Each of these pads hangs two leg joints under the tube deck of a motion platform. Three go on a machine, and all three should be the same part.

Datum is the point midway between the joints. The two joint forks are bolted on from below, centred 65 mm to either side. Each has a 72 mm square foot, 10 mm thick, with a 19.95 mm pilot 3 mm high and four M8 x 20 screws on a 52 mm square. The screws go in from the fork's side, and nobody can reach behind them.

Above, the pad is welded to deck tubes. In one place these run parallel to the line of joints, with inner faces 48 mm to one side of it and 37 mm to the other; each tube is 50 mm wide. In the other two places the pad lies askew across two tubes that are 140 mm apart. Rungs 50 mm wide join these at the same level, and the pad rests on them too, so that each joint's centre lies under a tube.

A leg can push with 12 kN when it hits its end stop. It then leans about 41 degrees from upright, mostly along the line of joints, and pushes at the joint's centre, 52 mm below the pad.

Since nobody can hold a nut above it, the pad itself must carry the threads. The M8 screws reach 10 mm past the fork's foot, so I make the pad from 12 mm plate and tap it through.

The worst place is the 85 mm gap between the parallel tubes, where no tube passes over the forks' feet. One leg's 12 kN lifts there with 9.1 kN, and pushes sideways with 7.7 kN along the line of joints and 1.7 kN across it, 58 mm below the middle of the plate. The 7.7 kN tilts the foot, which on the screws' 52 mm makes a pair of 8.5 kN. So the half of the foot toward the other joint presses with 4.5 + 8.5 = 13 kN. Spread over the foot's 72 mm, this bends the plate with about 160 N m, and the push across adds 50 at most. Over the 65 mm of plate from the datum to the joint, less half the pilot hole, 210 N m gives some 160 MPa, which S235 bears.

The outline is 170 x 260 mm. Across, it laps 37 mm onto one parallel tube and 48 mm onto the other, and stays inside their outer edges. Lengthwise it ends 29 mm beyond the forks' feet. The corners are rounded to 15 mm.

A laser cuts the outline. The two 20 mm pilot holes are then reamed, because they set the joint centres, and the eight threads are tapped.

The part in CadQuery (millimetres):

```python
"""Upper pad. The origin is midway between the joints, but on the pad's underside; the joints lie along y, and z points up to the deck."""

import cadquery as cq

UPPER_PAD_L, UPPER_PAD_W, UPPER_PAD_T = 260, 170, 12
FORK_BOLTS = 52
PILOT_HOLE = 20
UPPER_GAP = 130

# For each fork: the pilot hole and four M8.
fork_centres = [(0, side * UPPER_GAP / 2) for side in (-1, 1)]
bolts = [
    (x + i * FORK_BOLTS / 2, y + j * FORK_BOLTS / 2)
    for x, y in fork_centres
    for i in (-1, 1)
    for j in (-1, 1)
]

result = (
    cq.Workplane("XY")
    .box(UPPER_PAD_W, UPPER_PAD_L, UPPER_PAD_T, centered=(True, True, False))
    .edges("|Z")
    .fillet(15)
    .faces(">Z")
    .workplane(origin=(0, 0, UPPER_PAD_T))
    .pushPoints(fork_centres)
    .hole(PILOT_HOLE)
    .faces(">Z")
    .workplane(origin=(0, 0, UPPER_PAD_T))
    .pushPoints(bolts)
    .hole(8)
)
```
